Behind this cover in a robot's base lies a small circuit board with a lithium cell. The cover closes the opening and carries the board, so both come out together.

Requirements, from the centre of the opening:
- The opening is 92 × 64 mm. Round it is a flat milled recess of 118 × 86 mm with 7 mm corners. As the wall leans, the recess is 1.3 mm deep at the top and 3.5 mm at the bottom.
- Four M4 threads lie at 104 × 72 mm; button-head screws are used.
- The board is 88 × 60 mm and hangs inside on four press-in standoffs of 4.2 mm diameter, at 79 × 51 mm.
- The load is the board and cell only.
- Protection IP40, in a dry hall. Fitters open it by hand to change the cell.
- Yearly need: 800.

A flat plate does both jobs. It measures 116 × 84 mm, which leaves 1 mm of play all round in the recess. It covers the opening's rim by 12 mm at the sides and 10 mm above and below, enough for the screws and for IP40 without a gasket.

At 2 mm thick it lies about flush at mid-height of the leaning wall, and it grips the standoffs. Steel DC01 is ample for a board and a cell.

The screw holes are 4.5 mm, 6 mm in from the edges. The standoff holes are 4.2 mm at 79 × 51 mm, so the board sits centrally and passes the opening with 2 mm on each side. Corners have a 6.5 mm radius to follow the recess. All cuts are made by laser in one pass; tumbling breaks the edges before powder coating. The four standoff holes and their rims are masked from the powder, which would narrow the holes to about 4.1 mm or less and keep the standoffs out.

The part in CadQuery (millimetres):

```python
"""Battery hatch."""

import cadquery as cq


def grid(wide, high):
    return [(i * wide / 2, j * high / 2) for i, j in ((1, 1), (-1, 1), (-1, -1), (1, -1))]


CLEAR = {3: 3.4, 4: 4.5, 5: 5.5, 6: 6.6, 8: 9, 10: 11, 12: 13.5, 14: 15.5}  # ISO 273
HATCH = (116, 84)
HATCH_T = 2
HATCH_AT = grid(104, 72)
BOARD_AT = grid(79, 51)
STANDOFF = (4.2, 10)


hatch = (
    cq.Workplane("XY")
    .rect(*HATCH)
    .extrude(HATCH_T)
    .edges("|Z")
    .fillet(6.5)
)

for places, d in ((HATCH_AT, CLEAR[4]), (BOARD_AT, STANDOFF[0])):
    hatch = hatch.cut(cq.Workplane("XY").pushPoints(places).circle(d / 2).extrude(HATCH_T))

result = hatch
```
